- Turns with a robot joint's output, and carries the magnetic ring that reads its angle to the far end of the joint. Cables run through it.
- Lengths from the output flange's outer face, in mm.
- The flange has a 17 mm bore, 6.5 long, and must hold the tube for good.
- Round it a motor shaft with a 22 mm bore turns 101 times faster.
- At the far end a 17 × 23 × 4 ball bearing in that shaft steadies it, from 124.5 to 128.5.
- Beyond, from 129, the ring's hub (bore 17) slides to set its height, and is held by one M3 set screw. Its inner lip is at 134.5 and needs 0.7 of travel.
- Eight twisting wires need a 13 mm opening, inside a plastic mouth with a 0.7 wall.
- 3,000 a year.

The wires and their mouth ask for 14.4 mm, and the motor shaft leaves 22. A drawn tube of 18 × 1.5 mm fits between: 15 mm inside, and 2 mm clear of the spinning shaft. Only the two ends are then turned.

The lower seat is 17.04 mm, a press fit in the flange, and the tube's own diameter forms the shoulder that stops it at 6.5 mm. The upper seat is 16.99 mm, so that bearing and hub slide on. It starts at 123.5, 1 mm short of the bearing, so the tube never presses on it endways.

The tube ends at 133.8, which leaves the hub its 0.7 mm. A flat 0.3 mm deep takes the set screw, so its mark can't jam the hub.

I choose 304 stainless because walls of 1 mm at the seats need steel, and this one hardly disturbs a magnetic ring.

The model, in CadQuery:

```python
"""Large cable tube. The output encoder's shaft: pressed into the flange up to its shoulder, and carried at its top by a ball bearing in the motor shaft. The flange's outer face is at z = -88.5, and the bearing's end is up."""

import cadquery as cq

FIT = 0.02  # added to the radius of the lower seat, for its press fit
TIGHT = 0.005  # off the radius of the upper seat, so that bearing and hub slide on
SEAM = 1
TOOTHED_LIP = 1.5
HOLLOW_LIP = 3.5
CARRIER = 5
BEARING_WIDE = 7
PRELOAD = 1
BEARING_ROOF = 2
TUBE_BEARING, TUBE_FLAT, HUB_HIGH, HUB_LIP, HUB_SETTING = 4, 0.3, 4.5, 1, 0.7
RING_HIGH, HEAD, AIR_GAP = 2, (4, 6, 1.5), 0.5

# the large module's sizes
end, band, pillar = -82, 13, 25
face, spline_high, race_high, brim = -74, 17, 22, 3
stack, coil = 26, 6
tube_r, tube_bore_r, tube_seat_r = 9, 7.5, 8.5

# the levels that follow from its stack
neck_long = band / 2 + (HOLLOW_LIP - TOOTHED_LIP) / 2  # a branch's shoulder to its mating face
mate = end - SEAM - band + neck_long  # the output's mating face
race = face + spline_high + 1  # underside of the main bearing's outer ring
seat = race + race_high + brim  # the gear's seat in the housing
stack_at = seat + CARRIER + 1 + coil
stack_top = stack_at + stack
roof = stack_top + coil + 2  # the rear bearing begins here
deck = roof + BEARING_WIDE + BEARING_ROOF
board = deck + pillar
rings = board - HEAD[2] - AIR_GAP - RING_HIGH
shaft_end = rings - HUB_HIGH - 0.5

bed, neck, top = face - BEARING_WIDE - PRELOAD, shaft_end - TUBE_BEARING - 1, rings + RING_HIGH - HUB_LIP - HUB_SETTING
pressed, sliding = tube_seat_r + FIT, tube_seat_r - TIGHT

inner, outer = cq.selectors.RadiusNthSelector(0), cq.selectors.RadiusNthSelector(-1)

tube = (
    cq.Workplane("XZ")
    .polyline([
        (tube_bore_r, mate), (pressed, mate), (pressed, bed), (tube_r, bed),
        (tube_r, neck), (sliding, neck), (sliding, top), (tube_bore_r, top),
    ])
    .close()
    .revolve(360, (0, 0), (0, 1))
)
tube = tube.faces("<Z").edges(inner).chamfer(0.5)
tube = tube.faces("<Z").edges(outer).chamfer(0.3)
tube = tube.faces(">Z").edges(outer).chamfer(0.3)

# flat for the hub's set screw
flat = (
    cq.Workplane("XY", origin=(0, tube_seat_r - TUBE_FLAT + 1, rings - HUB_HIGH))
    .box(2 * tube_r, 2, 2 * HUB_HIGH, centered=(True, True, False))
)

result = tube.cut(flat)
```
